Two of these pivots carry the mast of a flying camera in its gimbal ring, each loaded with up to 1 kN across its axis by weight and gear force together; 20 are made a year and they see rain. Measured outward from the hub's end face, a 12 × 24 × 6 mm bearing begins at 10 mm, its inner ring 15.8 mm across, and the gimbal ring's outer face, where on one side of the mast an encoder reads a 6 × 3 mm disc magnet on the axis, lies at 17 mm. Inward, the aluminium hub has a 14 mm reamed bore that breaks into the mast's bore at 31.5 mm, but on one side of the hub the first 10 mm are a loose-fitting gear.

One shape should serve both sides, so the side with the gear decides. The stub is 28 mm long: it passes the loose 10 mm, still has 18 mm of grip in the hub, and ends 3.5 mm short of the mast's bore. It is 14.04 mm across for a press fit.

With the load at the bearing's middle, the lever back to firm metal is 13 + 10 = 23 mm. That makes 23 N m, or 85 MPa in the 14 mm stub, about a third of the steel's yield.

A 15.5 mm collar sets the depth against the hub or the gear and ends at 10 mm, where it meets the bearing's inner ring and nothing else. The 12 mm journal ends 1 mm inside the ring's outer face, and a 3 mm deep pocket holds the magnet there.

I turn it from 303 stainless. It resists rain without plating on the bearing seat, and being practically non-magnetic it does not short the magnet's field.

CAD program (build123d, mm):

```python
"""Roll trunnion. The stub is pressed 0.04 tight into the hub, up to the collar at z = 0."""

from build123d import *

LEAD = 0.5  # lead-in of seats, spigots and shaft ends
UPRIGHT_T = 7
RING_Y = 57.5
SMALL_BEARING = (12, 24, 6)
TRUNNION_D = 14
TRUNNION_COLLAR = 15.5
TRUNNION_STUB_L = 28
MAGNET_D = 6
MAGNET_H = 3
HUB_END = 47.5
DOWN = (Align.CENTER, Align.CENTER, Align.MAX)


def drill(d, depth, places, lead=0):
    """Holes from places, against their z."""
    with Locations(*places):
        Cylinder(d / 2, depth, align=DOWN, mode=Mode.SUBTRACT)
        if lead:
            Cone(d / 2, d / 2 + lead, lead, align=DOWN, mode=Mode.SUBTRACT)


def turned(profile):
    """The half section (r, z) of a round piece."""
    with BuildSketch(Plane.XZ) as section:
        Polygon(*profile, align=None)
    return section.sketch.faces()[0]


j, d, s = SMALL_BEARING[0] / 2, TRUNNION_COLLAR / 2, TRUNNION_D / 2 + 0.02
shoulder, tip = RING_Y - HUB_END, RING_Y + UPRIGHT_T - 1 - HUB_END
with BuildPart() as part:
    revolve(turned([(0, -TRUNNION_STUB_L), (s - LEAD, -TRUNNION_STUB_L), (s, 1 - TRUNNION_STUB_L), (s, 0), (d, 0), (d, shoulder), (j, shoulder), (j, tip - LEAD), (j - LEAD, tip), (0, tip)]), Axis.Z)
    drill(MAGNET_D + 0.1, MAGNET_H, [Pos(0, 0, tip)])

result = part.part
```
